- Function: holds a solar panel on a toy robot's head, and comes off with it. Positions run backward from two sockets in the head's top.
- Head: sockets of 3.5 mm diameter, 3.2 mm deep, 20 mm apart. The flat top round them is 33 mm wide, from -5.9 to 5.9 mm. A tongue 14 mm wide continues at that height to 21.4 mm. In front of the flat top, two round scoops of 3.1 mm radius, 19 mm apart and with their axes at its level, run forward from -6.1 mm and leave room for lugs.
- Panel: 39 x 33.4 x 3.5 mm, long side front to back, centred about 10 mm behind the sockets. Foam pads 0.8 mm thick stick it down.
- Wires: two solder points in the middle of the panel's back, two leads of 0.8 mm. They leave behind the tongue. Their plug, 4.5 x 5.8 x 6.9 mm, must pass through the tray, and a pull must not reach the solder.
- Load: 30 N down on the rear edge.
- Made 150,000 times a year.

The tray is a shallow ABS dish, 41.7 x 36.4 mm, with a 1.2 mm floor. The seat is 0.5 mm larger than the panel each way. The pads lift the panel's back to 0.5 mm below the rim's top, so the rim still locates it and shades nothing.

A window in the middle clears the solder points. A second one, 6.4 x 8 mm, lies behind the tongue and lets the plug drop through. Between them two ridges stand 0.2 mm high. They leave 0.6 mm under the panel for 0.8 mm leads, so the leads are squeezed and a pull stops there.

Two pegs with lands push into the head. A low frame underneath stands on the head's top, and a rib rests on the end of the tongue. With 30 N on the rear edge, 9 mm beyond the rib, the pegs see about 13 N of lift between them. I expect them to hold 25 N each.

Two round lugs reach forward over the head. The mould needs no slide.

The model, in FreeCAD:

```python
"""Panel tray. The rim's underside on z = 0, centred; +x runs backward, and the head's sockets lie at x = -9.7.

The constants for places along x and for heights count from the robot's wheel axle; the program takes off TRAY_X and TRAY_H.
"""

import math
import FreeCAD as App
import Part
from FreeCAD import Vector

DRAFT = 1
GRIP = 3  # the longest seat that one mould half forms without draft
WALL = 1.2
BITE, PEG_ROOM = 0.1, 0.1  # across: the lands over the hole, and the peg between them under it
LAND_W, LAND_L, LAND_RAMP = 0.7, 1.8, 0.4
LEAD_IN = 0.3
PEG_D = 3.5  # round pegs between the body's pieces
RIB_T = 1
SOCKET_R = 2.9
BLOCK_X = (-4.8, 7)
BLOCK_TOP = 42.1
TONGUE_REAR = 22.5
TRAY_PEG_X = 1.1
TRAY_PEG_Y = 10
TRAY_X, TRAY_SIZE, TRAY_H, TRAY_T = 10.8, (41.7, 36.4), 43, 2.5
TRAY_FLOOR, TRAY_STEP = 1.2, 1.2
TRAY_OPENINGS = [(TRAY_X, (9, 10)), (26.2, (6.4, 8))]  # for the terminals, and for the plug and its leads
LEAD_GRIPS, LEAD_GRIP = (17.5, 20.5), (1, 8, 0.2)  # two ridges squeeze the leads against the panel's back
LUG_Y, LUG_R, LUG_X, LUG_L = 9.5, 2.4, -12.4, 6.6
PANEL_SIZE = (39, 33.4)
PANEL_PLAY = 0.5
Z = Vector(0, 0, 1)


def rectangle(length, width, r, x, z):
    """A wire around (x, 0, z) with corners of radius r, or sharp ones if r is 0."""
    a, b = length / 2 - r, width / 2 - r
    corners = [Vector(x + a, b, z), Vector(x - a, b, z), Vector(x - a, -b, z), Vector(x + a, -b, z)]
    if r == 0:
        return Part.makePolygon(corners + corners[:1])
    arcs = [Part.makeCircle(r, c, Z, 90 * i, 90 * i + 90) for i, c in enumerate(corners)]
    edges = []
    for arc, following in zip(arcs, arcs[1:] + arcs[:1]):
        edges += [arc, Part.makeLine(arc.Vertexes[-1].Point, following.Vertexes[0].Point)]
    return Part.Wire(edges)


def tapered(size, r, x, z, height, taper):
    """A block from z to z + height that narrows by taper degrees on each side."""
    inset = abs(height) * math.tan(math.radians(taper))
    start = rectangle(size[0], size[1], r, x, z)
    end = rectangle(size[0] - 2 * inset, size[1] - 2 * inset, r - inset if r else 0, x, z + height)
    return Part.makeLoft([start, end], True, True)


def turned(profile, arc=360):
    """A solid of revolution about z from (radius, z) points."""
    points = [Vector(r, 0, z) for r, z in profile]
    return Part.Face(Part.makePolygon(points + points[:1])).revolve(Vector(0, 0, 0), Z, arc)


def peg(d, length):
    """A round peg along +z with a lead-in at its tip."""
    return turned([(0, 0), (d / 2, 0), (d / 2, length - LEAD_IN), (d / 2 - LEAD_IN, length), (0, length)])


def land_profile(d, start, end):
    """(radius, z) points of a land for a hole of d, with a ramp at either end that isn't at z = 0."""
    crest, foot = (d + BITE) / 2, d / 2 - PEG_ROOM
    return [(foot, max(start - LAND_RAMP, 0)), (crest, start), (crest, end), (foot, end + LAND_RAMP)]


def lands(d, spans, first=30, width=LAND_W):
    """Three rows of lands along +z for a round hole of d; each span is (from, to)."""
    arc = math.degrees(2 * width / d)
    return [
        turned(land_profile(d, *span), arc).rotated(Vector(0, 0, 0), Z, first - arc / 2 + turn)
        for span in spans
        for turn in (0, 120, 240)
    ]


def push_peg(d, length, land=LAND_L):
    """The peg for a round hole of d."""
    return peg(d - PEG_ROOM, length).fuse(lands(d, [(0, land)])).removeSplitter()


step, front = BLOCK_TOP - TRAY_H, LUG_X - TRAY_X
tray = tapered(TRAY_SIZE, 0.4, 0, 0, TRAY_T, -DRAFT * -1)
tray = tray.makeFillet(0.2, [e for e in tray.Edges if e.CenterOfMass.z > TRAY_T - 0.01])

# the frame underneath, which stands on the head's block and on the end of its tongue
frame_x, frame_w = BLOCK_X[0] - TRAY_X, TRAY_SIZE[1] - 2 * TRAY_STEP
frame = Part.makeBox(TRAY_SIZE[0] / 2 - TRAY_STEP - frame_x, frame_w, -step, Vector(frame_x, -frame_w / 2, step))
frame = frame.cut(
    Part.makeBox(TRAY_SIZE[0], frame_w - 2 * WALL, -3 * step, Vector(frame_x + WALL, -frame_w / 2 + WALL, 2 * step))
)
rib = Part.makeBox(RIB_T, frame_w, -step, Vector(TONGUE_REAR - TRAY_X - RIB_T, -frame_w / 2, step))
tray = tray.fuse([frame, rib]).removeSplitter()

for way in (1, -1):
    lug = peg(2 * LUG_R, LUG_L)
    lug.Placement = App.Placement(Vector(front + LUG_L, way * LUG_Y, step), App.Rotation(Vector(0, 1, 0), -90))
    root_l, root_w = front + LUG_L + TRAY_SIZE[0] / 2 - 0.1, 2 * LUG_R - 0.02
    root = Part.makeBox(root_l, root_w, -step, Vector(front + LUG_L - root_l, way * LUG_Y - root_w / 2, step))
    tray = tray.fuse([lug, root]).removeSplitter()
    core_l = LUG_L - 3
    tray = tray.cut(
        Part.makeBox(
            core_l, 2, 2 * LUG_R, Vector(front + LUG_L / 2 + 0.2 - core_l / 2, way * LUG_Y - 1, -2 * LUG_R)
        )
    )  # coring
    seat = Vector(TRAY_PEG_X - TRAY_X, way * TRAY_PEG_Y, step)
    boss = Part.makeCylinder(SOCKET_R - 0.4, -step, seat)
    pin = push_peg(PEG_D, GRIP, LAND_L + 2 * LEAD_IN)
    pin.Placement = App.Placement(seat, App.Rotation(Vector(1, 0, 0), 180))
    tray = tray.fuse([boss, pin]).removeSplitter()

panel = (PANEL_SIZE[0] + PANEL_PLAY, PANEL_SIZE[1] + PANEL_PLAY)
tray = tray.cut(tapered(panel, 0, 0, TRAY_T, TRAY_FLOOR - TRAY_T, DRAFT))
for x, size in TRAY_OPENINGS:
    tray = tray.cut(tapered(size, 1, x - TRAY_X, 0, TRAY_T, -DRAFT))
grips = [
    Part.makeBox(*LEAD_GRIP, Vector(x - TRAY_X - LEAD_GRIP[0] / 2, -LEAD_GRIP[1] / 2, TRAY_FLOOR)) for x in LEAD_GRIPS
]
tray = tray.fuse(grips).removeSplitter()

result = tray
Part.show(result)
```
